Background: a 34.5 kV bushing carries loop current through a transformer's tank wall. This part is the conductor in its middle. Distances are from the tank's outer face.
- Cast into a resin body that runs from 140 mm outside to 130 mm inside. The resin is 46 mm across at its outer tip.
- Outside, flush with the resin's tip, a cable elbow's M16 stud screws in 29 mm deep.
- Inside, under oil, a copper link 6 mm thick with a 17 mm hole lies against it at 135 mm. A 3 mm spring washer and an M16 brass nut, 14.8 mm high, hold the link at 55 N·m, about 17 kN.
- 600 A continuous.
- 1,200 a year.

I turn it from 32 mm copper bar. That gives 804 mm² and 0.75 A/mm², so the stem adds little heat to the resin, and 7 mm of resin remains round it at the tip.

The diameter really follows from the inner joint. The link bears on the shoulder outside its 17 mm hole, which leaves 577 mm² of contact, or 1.0 A/mm².

The inner end is an M16 stud 30 mm long, in one piece with the stem, so no extra joint lies under oil. Link, washer and nut take 23.8 mm of it. A 13.2 mm relief at the shoulder lets the link seat flat; there the nut's 17 kN makes 124 MPa, the highest stress in the piece.

The outer end is tapped M16 for 29 mm, with the core hole drilled 8 mm deeper for the tap. Silver plating keeps both contact faces low in resistance.

The part in CadQuery (millimetres):

```python
"""HV stem. M16 for the elbow's stud outside; under oil an M16 stud, whose brass nut takes 55 N m. A knurl, which isn't drawn, keys it in the resin."""

import cadquery as cq

M6, M8, M10, M12, M16, UNC_HALF = 6, 8, 10, 12, 16, 12.7  # tapped holes
TAP_DRILL = {M6: 5, M8: 6.8, M10: 8.5, M12: 10.2, M16: 14, UNC_HALF: 10.8}
CONE_L = 90
CONE_TAP = 29
BUSHING_NECK = 50
STEM_D = 32
STEM_IN = 135
STEM_TIP, STEM_END = BUSHING_NECK + CONE_L, -STEM_IN - 30
STEM_STUD = [(M16 / 2 - 1.5, STEM_END), (M16 / 2, STEM_END + 1.5), (M16 / 2, -STEM_IN), (STEM_D / 2, -STEM_IN)]
STEM_RELIEF_D, STEM_RELIEF = 13.2, (-STEM_IN - 4, -STEM_IN)


def turned_solid(profile):
    """Round piece from its half section (radius, z)."""
    points = [(0, profile[0][1]), *profile, (0, profile[-1][1])]
    return cq.Workplane("XZ").polyline(points).close().revolve(360, (0, 0), (0, 1))


def groove(d, edges):
    return (
        cq.Workplane("XY", origin=(0, 0, edges[0]))
        .circle(d)
        .circle(d / 2)
        .extrude(edges[1] - edges[0])
    )


result = (
    turned_solid([*STEM_STUD, (STEM_D / 2, STEM_TIP)])
    .cut(groove(STEM_RELIEF_D, STEM_RELIEF))
    .faces(">Z")
    .workplane()
    .cboreHole(TAP_DRILL[M16], M16, CONE_TAP, depth=CONE_TAP + M16 / 2)
)
```
